Behind the battery bay of a small warehouse tug lies a compartment for the power electronics. Design its floor. Lengths run backwards from the rear face of the bay's wall; x is from the centre line.

1. It joins four steel walls of a welded frame: side walls at x ±197, the bay's wall at 0 and the tail wall at 369.
2. The electronics come on a plate with M5 standoffs at x ±153, at 37 and 327. Plate and units weigh 4 kg; allow for shocks of 3 g.
3. The standoffs are screwed in from above, after the frame is closed and painted.
4. Cooling air enters from below, under the middle of the plate: at least 6,000 mm².
5. The rear wheels turn 25 mm below, so little may hang down.

Build rate: 200 a year.

A flat sheet does this job: 3 mm S235, laser cut to 394 × 369 mm, welded to the walls round it and powder coated with the frame. It ties the two side walls together above the wheels.

The standoffs need threads that 3 mm sheet cannot give well, so the four holes are 6.4 mm, for M5 clinch nuts pressed in before welding. The nuts stand only a few millimetres below the sheet, clear of the wheels.

Air enters through seven slots of 160 × 8 mm, 24 mm apart, about 8,860 mm² in all. They lie between the standoffs and leave whole strips of metal from wall to wall.

At 3 g the load is 118 N. Each side's 59 N acts 44 mm from its wall, so 2.6 N m bends the sheet. Through the slots, with 313 mm of width left, that is about 5 MPa.

The part in build123d (millimetres):

```python
"""Rear floor.

y runs backwards from the front corners of the vehicle's body: the rear face of the bay's wall, the brief's 0, lies at y = 938. The underside is z = 0.
"""

from build123d import *

GA11 = 3.04
CLINCH = {5: 6.4, 6: 8.7}  # holes for self-clinching nuts
HALF = 200
LENGTH = 1310
INSIDE = HALF - GA11
BULKHEAD_YS = (670, 938)
VENT_L = 80
VENT_PITCH = 12
PANEL_Y = 1120
PANEL_HOLES = (306, 290)
LOW = (Align.CENTER, Align.CENTER, Align.MIN)
CUT = Mode.SUBTRACT
CENTRE = [(0, 0)]
SIDES = (1, -1)


def grid(w, h, at=(0, 0)):
    return [(at[0] + i * w / 2, at[1] + j * h / 2) for i in SIDES for j in SIDES]


def boss(d, low, high, spots=CENTRE, plane=Plane.XY, mode=Mode.ADD):
    """Cylinders on a plane's spots, from low to high above it."""
    with Locations(*[plane.location * Pos(u, v, low) for u, v in spots]):
        Cylinder(d / 2, high - low, align=LOW, mode=mode)


def holes(d, low, high, spots=CENTRE, plane=Plane.XY):
    boss(d, low, high, spots, plane, CUT)


def slab(xs, ys, zs, mode=Mode.ADD):
    with Locations((sum(xs) / 2, sum(ys) / 2, sum(zs) / 2)):
        Box(abs(xs[1] - xs[0]), abs(ys[1] - ys[0]), abs(zs[1] - zs[0]), mode=mode)


def slots(length, width, spots, plane=Plane.XY, turn=0):
    with BuildSketch(plane) as sketch:
        with Locations(*spots):
            SlotOverall(length, width, rotation=turn)
    return sketch.sketch


with BuildPart() as floor:
    slab((-INSIDE, INSIDE), (BULKHEAD_YS[1], LENGTH - GA11), (0, GA11))
    holes(CLINCH[5], 0, GA11, grid(*PANEL_HOLES, (0, PANEL_Y)))
    extrude(slots(2 * VENT_L, 8, [(0, PANEL_Y + 2 * VENT_PITCH * i) for i in range(-3, 4)]), GA11, mode=CUT)  # air inlet

result = floor.part
```
